- Frame of a centrifuge rotor: carries four swinging buckets, 90° apart. 3,000 a year.
- Datum: rotor axis; z 0 in the plane of the bucket pivots.
- Buckets: 158 mm round, pivot axes 125 mm out, grooves for 26 mm journals, groove floors 139 mm apart. Each journal is pulled outward with 40 kN at 4,200 rpm, for 55,000 runs.
- Handle on top at z 16: spigot 19.97 × 2.5 mm; four M4 screws at radius 16.5, on the diagonals, 6 mm deep.
- Sleeve below at z −16: spigot 38.04 × 7.6 mm; four M4 screws at radius 23.5, on the diagonals, 6 mm deep.
- Shaft head inside reaches z 2, its pawls radius 17.5. Two pointed 4 mm drive pins at radius 10 reach z 9.5, arrive at any angle and bring 5 N·m.
- A 9 mm pin passes along the axis.
- Unbalance: 60 g·mm at most.
- Washed, steamed at 121 °C.

Two 40 kN pulls meet at right angles between neighbouring buckets and add up to 57 kN along the diagonal. Four diagonal arms therefore work in plain tension. Each head with its arm, about 0.7 kg centred 125 mm out, adds some 17 kN of its own. For these 74 kN, 13 × 30 mm is enough: about 210 MPa after draft.

The trunnions set the material. Their roots, R3 running into R7, peak at an estimated 630 MPa, so I use 420 stainless hardened to yield near 1,250 MPa. Fatigue life needs a cycle test.

A drop forging gives this spidery shape without cutting most of a block away. It parts flat through the trunnion axes, with 5° of draft. Hub and trunnions are milled afterwards.

The pocket below is 38 mm wide and 19 mm deep, which leaves 1 mm over the shaft head. Eight 4.3 mm recesses in its ceiling have 8.4 mm funnels that meet in ridges, so the pins slide in from any angle. Holes in the heads, 150 mm out, take the balancing cuts: there 1 g corrects 150 g·mm.

The model, in build123d:

```python
"""Cross."""

from math import hypot, radians, sin
from build123d import *

HALF_DEPTH, DRAFT, EDGE_R = 15, 5, 1.5
HUB_R, ARM_W, HUB_BLEND, HEAD_BLEND = 29.5, 13, 18, 15
SWING_R = 125  # rotor axis to the swing axis of a bucket
CHEEK, EAR_BACK, EAR_ROOT = 81.5, 91.5, 119.5  # a head's walls, from the middle of the bucket's bay
RIM_R, SHELF_H, SHELF_BLEND, CORNER_R = 167, 7.5, 2, 3
PAD_FROM, PAD_TO, PAD_TIP, PAD_H, PAD_TIP_R, PAD_HEEL_R = 85, 116, 3, 0.5, 2, 6  # raised panel on a head, with blunt tips
RING_AT, RING_D, RING_H = (124, 99), 7, 0.4  # rings of the place numbers
BALANCE_R, BALANCE_D, BALANCE_SINK, BOSS_R = 150, 10.5, 20, 12
COUNTER_SINK, COUNTER_D, COUNTER_DEPTH = 22.2, 14, 18.5  # from below: they cancel the upper countersinks in both planes
TRUNNION_D, TRUNNION_END, JOURNAL_END = 26, 70, 79  # maker's own seat, for buckets up to 158 across whose grooves have a 1 mm chamfer
COLLAR_D, TRUNNION_CHAMFER = 29, 0.5
ROOT_R, ROOT_ANGLE, FLARE_R, FLARE_H, CHEEK_FROM = 3, 30, 7, 27, 100
SEAT_D, SEAT_Z = 53, 16  # faced seats on both sides of the hub
POCKET_D, POCKET_DEPTH, POCKET_CHAMFER, POCKET_R = 38, 19, 0.8, 2  # room for sleeve and drive head
REGISTER_D, REGISTER_DEPTH, REGISTER_R, PASSAGE_D = 20, 3, 1, 9.4
DRIVE_R, RECESSES, RECESS_D, RECESS_DEPTH, FUNNEL_D = 10, 8, 4.3, 7, 8.4
SCREW_D = 4
TAP_DRILL_DEPTH = 10.5
HANDLE_SCREW_R = 16.5
SLEEVE_SCREW_R = 23.5
SHOULDER = JOURNAL_END + FLARE_R - (FLARE_R - ROOT_R) * sin(radians(ROOT_ANGLE))
HANDLE_SCREW_HOLES, SLEEVE_SCREW_HOLES, BALANCE_HOLES = (
    PolarLocations(r, 4, 45).locations for r in (HANDLE_SCREW_R, SLEEVE_SCREW_R, BALANCE_R))
RIGHT_HOLES, LEFT_HOLES = ([p for p in BALANCE_HOLES if side * p.position.X > 0] for side in (1, -1))
HEAD_TOP, HEAD_UNDERSIDE = Pos(0, 0, HALF_DEPTH), Pos(0, 0, -SHELF_H) * Rot(180, 0, 0)
TRUNNION_PLANES = [Plane((0, side * SWING_R, 0), x_dir=(0, side, 0), z_dir=(1, 0, 0)).location for side in (1, -1)]
TRUNNIONS = [Rot(0, 0, turn) * place for turn in range(0, 360, 90) for place in TRUNNION_PLANES]


def between(shapes, r0, r1):
    """Those of the shapes that lie between two radii from the rotor's axis."""
    return shapes.filter_by(lambda s: r0 < hypot(s.center().X, s.center().Y) < r1)


def make_half_arm(boss):
    """One arm with its head and a quarter of the hub, on one side of the parting. boss: added, or taken away."""
    with BuildSketch() as plan:
        Circle(HUB_R)
        tip = SWING_R + HALF_DEPTH + 5
        with PolarLocations(0, 4):
            Polygon((CHEEK, CHEEK), (tip, CHEEK), (tip, EAR_BACK), (EAR_ROOT, EAR_BACK),
                    (EAR_BACK, EAR_ROOT), (EAR_BACK, tip), (CHEEK, tip), align=None)
        with PolarLocations(BALANCE_R / 2, 4, 45):
            Rectangle(BALANCE_R, ARM_W)
        with Locations(BALANCE_HOLES):
            Circle(BOSS_R, mode=boss)
        fillet(between(plan.vertices(), 0, HUB_R + 1), HUB_BLEND)
        fillet(between(plan.vertices(), CHEEK, SWING_R), HEAD_BLEND)
        fillet(between(plan.vertices(), BALANCE_R - 5, BALANCE_R + 5), CORNER_R)
    with BuildPart() as core:
        extrude(plan.sketch, HALF_DEPTH + 1, taper=DRAFT)
    with BuildPart() as ears:  # rounds the ends of the heads about the swing axes
        for plane, mode in ((Plane.XZ, Mode.ADD), (Plane.YZ, Mode.INTERSECT)):
            with BuildSketch(plane):
                SlotCenterToCenter(2 * SWING_R, 2 * HALF_DEPTH)
            extrude(amount=RIM_R, both=True, mode=mode)
    with BuildPart() as shelf:  # the lowered outer side of the head
        add(core.part)
        Box(RIM_R, RIM_R, SHELF_H, align=Align.MIN)
        with BuildSketch():
            Circle(RIM_R)
            with Locations((CHEEK + 5, CHEEK + 5)):
                Rectangle(RIM_R, RIM_R, align=Align.MIN, mode=Mode.INTERSECT)
        extrude(amount=SHELF_H + SHELF_BLEND, taper=DRAFT, mode=Mode.INTERSECT)
        *walls, _ = shelf.faces().filter_by(Plane.XY).sort_by(Axis.Z)[1].edges().sort_by(SortBy.LENGTH)
        fillet(walls, SHELF_BLEND)
        *_, rim = shelf.faces().filter_by(Plane.XY).sort_by(Axis.Z)[1].edges().sort_by(SortBy.LENGTH)
        fillet(rim, EDGE_R)
        add(ears.part, mode=Mode.INTERSECT)
    with BuildPart() as arm:
        add(core.part)
        add(ears.part, mode=Mode.INTERSECT)
        back = {e for f in arm.faces() if f.normal_at().Z > 0.3 for e in f.edges()}
        walls = {e for f in arm.faces() if 0 < f.normal_at().Z < 0.3 for e in f.edges()}
        fillet(list(back & walls), EDGE_R)
        Box(RIM_R, RIM_R, RIM_R, align=Align.MIN, mode=Mode.INTERSECT)
        add(shelf.part)
    return arm.part


def make_cross_body():
    """Hub, arms and heads as they leave the dies."""
    upper = make_half_arm(Mode.ADD)
    lower = make_half_arm(Mode.SUBTRACT).mirror(Plane.XY)  # the underside is relieved round the hole
    with BuildPart() as arm:
        add([upper, lower])
        with BuildSketch(Plane.XY.offset(HALF_DEPTH)) as pad:
            tip = [(PAD_TO - PAD_TIP, PAD_FROM), (PAD_TO, PAD_FROM + PAD_TIP)]
            Polygon((PAD_FROM, PAD_FROM), *tip, *[p[::-1] for p in tip[::-1]], align=None)
            fillet(between(pad.vertices(), SWING_R, RIM_R), PAD_TIP_R)
            fillet(between(pad.vertices(), 0, SWING_R), PAD_HEEL_R)
        extrude(amount=PAD_H, taper=30)
        with Locations((*RING_AT, SHELF_H), (*RING_AT[::-1], SHELF_H)), Locations((0, 0, -RING_H / 2)):
            Torus(RING_D / 2, 1.5 * RING_H)
    with BuildPart() as body:
        with PolarLocations(0, 4):
            add(arm.part)
    return body.part


def make_hub_seats(height):
    """The raised seats above and below the hub, to that height from the parting."""
    with BuildPart() as seats:
        with BuildSketch(Plane.XY.offset(HALF_DEPTH)):
            Circle(SEAT_D / 2)
        extrude(amount=height - HALF_DEPTH, taper=2 * DRAFT)
        mirror(about=Plane.XY)
    return seats.part


def make_stub():
    """What a trunnion is cut from, along z; it is filled out toward -x, the side that the bucket loads."""
    with BuildPart() as stub:
        with BuildSketch(Plane.XY.offset(TRUNNION_END - 5)):
            Circle(COLLAR_D / 2)
            Rectangle(TRUNNION_D / 2 + FLARE_R + 1, FLARE_H, align=(Align.MAX, Align.CENTER))
        extrude(amount=EAR_BACK - TRUNNION_END)
    return stub.part


def trunnion_outline():
    """Radius against length, from the end face over journal and root to the cheek."""
    r = TRUNNION_D / 2
    with BuildLine() as outline:
        Polyline((r - TRUNNION_CHAMFER, TRUNNION_END), (r, TRUNNION_END + TRUNNION_CHAMFER), (r, JOURNAL_END))
        root = JernArc((r, JOURNAL_END), (0, 1), ROOT_R, -ROOT_ANGLE)
        JernArc(root @ 1, root % 1, FLARE_R, ROOT_ANGLE - 90)
    return outline.wire()


def make_bay():
    """The room that is cut for the bucket on +y, between two cheeks and round their trunnions."""
    outline = trunnion_outline()
    with BuildPart() as trunnion:
        with BuildSketch(Plane.XZ):
            with BuildLine():
                add(outline)
                Polyline(outline @ 1, ((outline @ 1).X, EAR_BACK), (0, EAR_BACK), (0, TRUNNION_END), outline @ 0)
            make_face()
        revolve()
    with BuildPart() as bay:
        with BuildSketch(), Locations((0, CHEEK_FROM - HEAD_BLEND)):
            RectangleRounded(2 * SHOULDER, SWING_R, HEAD_BLEND, align=(Align.CENTER, Align.MIN))
        extrude(amount=2 * HALF_DEPTH, both=True)
        with Locations([p for p in TRUNNIONS if p.position.Y > 1]):
            add(trunnion.part, mode=Mode.SUBTRACT)
    return bay.part


body, seats, stub, bay = make_cross_body(), make_hub_seats(SEAT_Z), make_stub(), make_bay()
top = Plane.XY.offset(SEAT_Z)
underside = Plane((0, 0, -SEAT_Z), x_dir=(1, 0, 0), z_dir=(0, 0, -1))
with BuildPart() as cross:
    add([body, seats, *[place * stub for place in TRUNNIONS]])
    with PolarLocations(0, 4):
        add(bay, mode=Mode.SUBTRACT)
    for face, sink in ((HEAD_TOP, BALANCE_SINK), (HEAD_UNDERSIDE, COUNTER_SINK)):
        with Locations(RIGHT_HOLES), Locations(face):
            CounterSinkHole(BALANCE_D / 2, sink / 2, counter_sink_angle=90)
    with Locations(LEFT_HOLES), Locations(HEAD_UNDERSIDE), Locations((0, 0, -COUNTER_DEPTH)):
        CounterSinkHole(BALANCE_D / 2, COUNTER_D / 2, counter_sink_angle=118)  # a drill's point
    with Locations(top):
        CounterBoreHole(PASSAGE_D / 2, REGISTER_D / 2, REGISTER_DEPTH)
        with Locations(HANDLE_SCREW_HOLES):
            Hole(SCREW_D / 2, TAP_DRILL_DEPTH)
    with Locations(underside):
        CounterSinkHole(POCKET_D / 2, POCKET_D / 2 + POCKET_CHAMFER, POCKET_DEPTH, 90)
        with Locations(SLEEVE_SCREW_HOLES):
            Hole(SCREW_D / 2, TAP_DRILL_DEPTH)
    for z, radius in ((SEAT_Z - REGISTER_DEPTH, REGISTER_R), (POCKET_DEPTH - SEAT_Z, POCKET_R)):
        fillet(cross.faces().filter_by(Plane.XY).sort_by_distance((PASSAGE_D, 0, z))[0].outer_wire().edge(), radius)
    with Locations(underside.offset(-POCKET_DEPTH)), PolarLocations(DRIVE_R, RECESSES):
        CounterSinkHole(RECESS_D / 2, FUNNEL_D / 2, RECESS_DEPTH, 90)

result = cross.part
```
